Design the top half of a push-along toy's body; 30,000 a year. Datum: toy's centre, floor z 0, nose −y; mm.

Lower shell, at z 29: boat-shaped body 105 wide, y −73 to 76.5; rings 84/62 at (±83, ±88); arms at 42° to x. Its lip, 0.7 thick and 1.2 high, stands 1.1 inside the edge.

ST2.9 × 9.5 screws, heads down, pass 1.4 walls from z 26.5 at (±47.3, ±55.9) and z 23.7 at (±110.1, ±112.4).

Wheel pins can escape at x ±10.1 and ±32.9, 3.8 wide, y ±30.15 to ±31.6. Block these down to z 7.8; wheels see 90 N pulls.

Cabin, on z 41: base 84 wide, y −60 to 42; footwell x ±26, y −29.1 to −5.6; posts under it, 10 across, at (±21.5, 2.5); clips 10 wide, outer faces (±42, −22) and (±21.3, 58), hooking at z 39.3; tail web 27.6 × 5 at y 60; a sill rib each side at y −14, out to x ±39.3. Web and ribs reach down to z 38 and bear on the deck's edges against side pushes.

Canopy hook: 22 wide, y −69.4, z 39.3; tab behind it to y −61.8.

The part must close the body, hold the cabin and lock eight wheel pins, and it gets dropped. An injection moulding in impact-grade PP does all three in one piece, with 1.4 mm walls.

The half rings rise 8 mm from the seam and close the lower ones into tubes. A rebate leaves the lip 0.4 mm of room.

Eight pegs hang from the deck to z 7.8. Each is 3.4 mm wide and 1.4 mm thick, which leaves 0.05 mm of play along the toy. A wedge at the tip pushes the pin into place as the shells close. The deck is opened for the footwell, but 8 mm of it stays in front to carry the forward pegs. A rib 5 mm deep stiffens the deck along each row.

Blind bosses, 5.8 mm across with 2.3 mm pilots, stand on the lower shell's screw seats. Each screw enters about 8 mm, and no screw hole shows on top. The canopy's slot has a bevelled front edge that leads the hook in.

The model, in build123d:

```python
"""Upper shell."""

import itertools
import math
from build123d import *

WIDTH = 250
LENGTH = 260
SEAM = 29
DECK, DECK_EDGE = 41, 0.5
WALL = 1.4
CANOPY_WALL = 1.4
SEAM_WALL = 1.8  # the lower shell thickens toward the seam, to carry the lip
PLAY = 0.3
DRAFT, FINE_DRAFT = 1.5, 0.6  # of walls; of ribs, slits and slides
PAST = 2  # a hollow runs this far out of its open side
CORNERS = [(-1, -1), (1, -1), (1, 1), (-1, 1)]
SEAM_LINE = [(0, -73), (13, -72.5), (25, -71), (33, -67.5), (40, -61), (46, -50), (50, -34), (52.5, -8),
             (51.5, 12), (48.5, 32), (43, 50), (36, 64), (29, 71.5), (19, 75.5), (0, 76.5)]
RIM = [(0, SEAM), (0.3, 33), (0.8, 37), (1.5, DECK)]  # the upper shell's side as (inset, z)
GUARD_OD, GUARD_ID, GUARD_DEPTH, GUARD_CROWN = 84, 62, 8, 5.4
ARM_ANGLE, ARM_START, ARM_STEP = 42, 35, 5
ARM_HALF_WIDTHS = [12.2, 10.9, 10.6, 11.8, 14, 16.6, 19.4]
ARM_DEPTHS = [6, 6, 6.1, 6.6, 7.5, 8.6, 9.8]
ARM_HEIGHTS = [6.6, 8, 9.1, 9.6, 9.9, 10.1, 10.3]
GUARD_BLEND, HULL_BLEND = 5, 2
LIP_T, LIP_H, LIP_GAP = 0.7, 1.2, 0.4
WHEEL_X = 21.5
WHEEL_Y = 28
AXLE_D = 4
SEAT_L = 26.8
ARCH_END = 9.4
SEAT_LEAD = 0.5
ENTRY_Y = 1.5
ENTRY_W = 4.2
KEEPER_W, KEEPER_TIP, KEEPER_Z, KEEPER_WEDGE, KEEPER_PLAY = 3.4, 0.5, 7.8, 2.2, 0.05  # the pegs that shut the way in
BEAM_Y, BEAM_W, BEAM_R, BEAM_RIB_T, BEAM_RIB_H = 29.6, 8, 2, 0.9, 5  # the strips of deck that they hang from
ARM_SCREW_R, ARM_SCREW_Z, GUARD_SCREW_Z = 48, 26.5, 23.7  # from the hub; under the heads
CLEAR_D, PILOT_D, BOSS_D, LEAD_IN = 3.4, 2.3, 5.8, 0.5
PLINTH = [(DECK, 42, -60, 42, 24), (51, 40.5, -58.5, 40.5, 22.5)]
CLIP_W = 10
CLIP_GAP = 0.2
DECK_LEDGE, DECK_SLOT = 2.5, 3.5
TAIL_HOLE_Y, TAIL_HOLE_W, TAIL_HOLE_L = 60, 28, 18  # in the deck, under the hinge
CANOPY_LINE = [(0, -67.5), (13, -67), (24, -65.5), (31, -62.5), (38, -56), (44, -46), (48, -32), (50, -8),
               (49, 12), (47, 32), (43, 49), (37.5, 61.5), (30, 68), (20, 70), (0, 70.5)]
HINGE_Z = 70
LUG_OUT = 21
CATCH_W = 22
RECESS = 4.3
CATCH_GAP, CATCH_LEAD, TAB_PLAY = 0.4, 0.7, 0.2
GUARD_R, GUARD_W = (GUARD_OD + GUARD_ID) / 4, (GUARD_OD - GUARD_ID) / 2
PROP_X, PROP_Y = (WIDTH - GUARD_OD) / 2, (LENGTH - GUARD_OD) / 2
SEAT_R = (AXLE_D + PLAY) / 2
ENTRY_WALL = ENTRY_Y + ENTRY_W / 2
KEEPER_X = (ARCH_END + SEAT_L / 2) / 2
CATCH_Y = CANOPY_LINE[0][1]
CATCH_SLOT = CATCH_GAP + RECESS + CANOPY_WALL + TAB_PLAY
LUG_LEAN = (HINGE_Z - DECK) * math.tan(math.radians(FINE_DRAFT))
CLIPS = [(PLINTH[0][1], -22, 0.6), (LUG_OUT + LUG_LEAN, 58, 0.2)]  # x of the outer face, y, room at each end of its slot
WHEELS = [(a * WHEEL_X, b * WHEEL_Y) for a, b in CORNERS]
SEAT_PLACES = [Location((x, y, 0), 0 if y > 0 else 180) for x, y in WHEELS]  # the way in lies toward the nearer end of the toy
HUBS = [(a * PROP_X, b * PROP_Y) for a, b in CORNERS]
ARM_PLACES = [Location((x, y, 0), b * (ARM_ANGLE if a > 0 else 180 - ARM_ANGLE)) for (x, y), (a, b) in zip(HUBS, CORNERS)]
GUARD_SCREWS = [tuple((place * Pos(GUARD_R, 0, GUARD_SCREW_Z)).position) for place in ARM_PLACES]
ARM_SCREWS = [tuple((place * Pos(-ARM_SCREW_R, 0, ARM_SCREW_Z)).position) for place in ARM_PLACES]
UP = (Align.CENTER, Align.CENTER, Align.MIN)


def tan(degrees):
    return math.tan(math.radians(degrees))


def mirrored(half):
    """The points of a symmetric section, from those on its right side."""
    return half + [(-u, v) for u, v in half[::-1] if u]


def smooth(points, guide):
    """A face inside a closed spline; faces that share a guide loft without twist."""
    points = [Vector(p) for p in points]
    steps = [(Vector(b) - Vector(a)).length for a, b in zip(guide, guide[1:] + guide[:1])]
    start = (points[1] - points[-1]) / (steps[0] + steps[-1])
    edge = Edge.make_spline(points + points[:1], [start, start], parameters=[0, *itertools.accumulate(steps)], scale=False)
    return Face(Wire([edge]))


def outline(half, z, inset=0.0):
    """A smooth, symmetric plan outline at height z, drawn in by inset."""
    points = [Vector(x, y, z) for x, y in mirrored(half)]
    ways = [(p - points[k - 1]).normalized() + (points[(k + 1) % len(points)] - p).normalized() for k, p in enumerate(points)]
    return smooth([p + Vector(-way.Y, way.X).normalized() * inset for p, way in zip(points, ways)], mirrored(SEAM_LINE))


def plan(row, inset, z):
    """The rounded rectangle of a cabin row at height z, drawn in by inset."""
    _, half, front, back, radius = row
    with BuildSketch(Plane.XY.offset(z)) as sketch:
        with Locations((0, (front + back) / 2)):
            RectangleRounded(2 * (half - inset), back - front - 2 * inset, radius - inset)
    return sketch.sketch


def rim(inset):
    """The upper shell's body, from the seam up to the deck."""
    sections = [outline(SEAM_LINE, z, lean + inset) for lean, z in RIM[:-1]]
    sections.append(outline(SEAM_LINE, DECK - (inset or DECK_EDGE), RIM[-1][0] + inset * 0.8))
    if inset:
        sections.insert(0, outline(SEAM_LINE, SEAM - PAST, inset - PAST * tan(DRAFT)))
    with BuildPart() as part:
        loft(sections)
        if not inset:
            # The deck's edge is bevelled, so that it cannot scratch
            loft([sections[-1], outline(SEAM_LINE, DECK, RIM[-1][0] + DECK_EDGE)], ruled=True)
    return part.part


def guard(inset, side, extra=0.0):
    """Half a guard ring about the z axis, below (-1) or above (1) the seam."""
    half, crown, foot = GUARD_W / 2 - inset - extra, GUARD_CROWN - inset - extra, SEAM - side * (PAST if inset else 0)
    top = SEAM + side * (GUARD_DEPTH - inset)
    shoulder = top - side * (crown - 0.2)
    with BuildPart() as part:
        with BuildSketch(Plane.YZ):
            with BuildLine():
                Polyline((GUARD_R - crown, shoulder), (GUARD_R - half, foot), (GUARD_R + half, foot), (GUARD_R + crown, shoulder))
                ThreePointArc((GUARD_R + crown, shoulder), (GUARD_R, top), (GUARD_R - crown, shoulder))
            make_face()
        revolve(axis=Axis.Z)
    return part.part


def arm(inset, side, extra=0.0):
    """Half an arm, round-backed and flared at both ends; the hub is at x = 0 and the hull toward -x."""
    with BuildPart() as part:
        for k, (half, height) in enumerate(zip(ARM_HALF_WIDTHS, ARM_HEIGHTS if side > 0 else ARM_DEPTHS)):
            near = ARM_HALF_WIDTHS[max(k - 1, 0):k + 2]
            half -= (inset + extra) * math.hypot(1, (near[-1] - near[0]) / ARM_STEP / (len(near) - 1))
            with BuildSketch(Plane((-ARM_START - k * ARM_STEP, 0, SEAM), x_dir=(0, side, 0), z_dir=(1, 0, 0))):
                Ellipse(half, height - inset)
                split(bisect_by=Plane.ZX)
                if inset:
                    Rectangle(2 * half, PAST, align=(Align.CENTER, Align.MAX))
        loft()
    return part.part


def creases(builder, face=SEAM):
    """The edges that the last union made, off its flat face."""
    return [edge for edge in builder.edges(Select.NEW) if abs((edge @ 0.5).Z - face) > 0.01]


def frame(body, inset, side, extra=0.0):
    """A body with its four arms and guards, blended into each other."""
    with BuildPart() as corner:
        add(guard(inset, side, extra))
        add(arm(inset, side, extra))
        fillet(creases(corner, SEAM - side * (PAST if inset else 0)), GUARD_BLEND + inset + extra)
    with BuildPart() as part:
        add(body)
        with Locations(*ARM_PLACES):
            add(corner.part)
        if not inset:
            fillet(creases(part), HULL_BLEND)
    return part.part


def seam_plan(inset, z):
    """Hull, arms and guards as one face, as they lie at the seam, drawn in by inset."""
    neck = arm(inset, -1).faces().sort_by(Axis.Z)[-1].translate((0, 0, -SEAM - PAST))
    with BuildSketch(Plane.XY.offset(z)) as sketch:
        with Locations(*HUBS):
            Circle(GUARD_OD / 2 - inset)
            Circle(GUARD_ID / 2 + inset, mode=Mode.SUBTRACT)
        with Locations(*ARM_PLACES):
            add(neck)
        fillet([v for v in sketch.vertices() for hub in HUBS if abs(math.dist((v.X, v.Y), hub) - GUARD_OD / 2 + inset) < 0.01 and abs(v.Y - hub[1]) > 1], GUARD_BLEND + inset)
        add(outline(SEAM_LINE, 0, inset))
    return sketch.sketch


def deck_openings():
    """The openings in the deck under the cabin, which leave two beams to carry the keepers, and the slots for the cabin's clips"""
    with BuildPart() as part:
        with BuildSketch(Plane.XY.offset(DECK)) as holes:
            add(plan(PLINTH[0], DECK_LEDGE, 0))
            with Locations((0, BEAM_Y + LENGTH / 2)):
                Rectangle(WIDTH, LENGTH, mode=Mode.SUBTRACT)
            with Locations((0, -BEAM_Y - BEAM_W / 2)):
                Rectangle(WIDTH, BEAM_W, mode=Mode.SUBTRACT)
            fillet(holes.vertices().filter_by(lambda v: min(abs(abs(v.Y) - y) for y in (BEAM_Y, BEAM_Y + BEAM_W)) < 0.01), BEAM_R)
            with Locations((0, TAIL_HOLE_Y)):
                RectangleRounded(TAIL_HOLE_W, TAIL_HOLE_L, 2 * BEAM_R)
            for x, y, room in CLIPS:
                with Locations(*[(way * (x + CLIP_GAP - DECK_SLOT / 2), y) for way in (1, -1)]):
                    Rectangle(DECK_SLOT, CLIP_W + 2 * room)
        extrude(amount=-WALL)
    return part.part


def keeper():
    """A peg that hangs from the deck into a seat's socket: its wedge pushes the axle onto the ledge, and it then fills the way in"""
    back, shoulder, root = ENTRY_WALL - KEEPER_PLAY, KEEPER_Z + KEEPER_WEDGE, DECK - WALL
    lean = (root - shoulder) * tan(FINE_DRAFT)
    rows = [(KEEPER_Z, KEEPER_W - 2 * SEAT_LEAD, back - KEEPER_TIP - 0.1, back - 0.1), (shoulder, KEEPER_W, SEAT_R, back),
            (root, KEEPER_W + 2 * lean, SEAT_R - lean, back + lean)]
    with BuildPart() as part:
        for z, width, near, far in rows:
            with BuildSketch(Plane.XY.offset(z)):
                with Locations((0, (near + far) / 2)):
                    Rectangle(width, far - near)
        loft(ruled=True)
    return part.part


with BuildPart() as room:
    add(frame(rim(WALL), WALL, 1))
    # A rib under each beam, from wall to wall
    with BuildSketch(Plane.XY.offset(DECK - WALL)):
        with GridLocations(0, 2 * WHEEL_Y + SEAT_R + ENTRY_WALL, 1, 2):
            Rectangle(WIDTH, BEAM_RIB_T)
    extrude(amount=-BEAM_RIB_H, taper=FINE_DRAFT, mode=Mode.SUBTRACT)
with BuildPart() as part:
    add(frame(rim(0), 0, 1))
    add(room.part, mode=Mode.SUBTRACT)
    # Rebate for the lower shell's lip
    extrude(seam_plan(SEAM_WALL - LIP_T - LIP_GAP, SEAM), LIP_H + LIP_GAP, dir=(0, 0, 1), mode=Mode.SUBTRACT)
    add(deck_openings(), mode=Mode.SUBTRACT)
    # Slot for the canopy's catch: its front edge leads the hook in, its back edge holds the canopy's tab against the thumb
    with BuildSketch(Plane.YZ):
        with Locations((CATCH_Y - CATCH_GAP, DECK)):
            Polygon((-CATCH_LEAD, 0), (0, -CATCH_LEAD), (0, -WALL), (CATCH_SLOT, -WALL), (CATCH_SLOT, 0), align=None)
    extrude(amount=CATCH_W / 2 + CATCH_GAP, both=True, mode=Mode.SUBTRACT)
    # A keeper at each end of each axle
    with Locations(*SEAT_PLACES):
        with Locations((KEEPER_X, 0), (-KEEPER_X, 0)):
            add(keeper())
    # Blind bosses that stand on the lower shell's screw cups
    for screws, height in ((ARM_SCREWS, ARM_HEIGHTS[3]), (GUARD_SCREWS, GUARD_DEPTH)):
        foot, roof = screws[0][2] + WALL, SEAM + height - WALL + 0.2
        with Locations(*[(x, y, foot) for x, y, _ in screws]):
            Cone(BOSS_D / 2 - 0.1, BOSS_D / 2, roof - foot, align=UP)
            Cone(PILOT_D / 2 + 0.05, PILOT_D / 2 - 0.05, roof - foot - 0.2, align=UP, mode=Mode.SUBTRACT)
            Cone(CLEAR_D / 2, PILOT_D / 2, LEAD_IN, align=UP, mode=Mode.SUBTRACT)

result = part.part
```
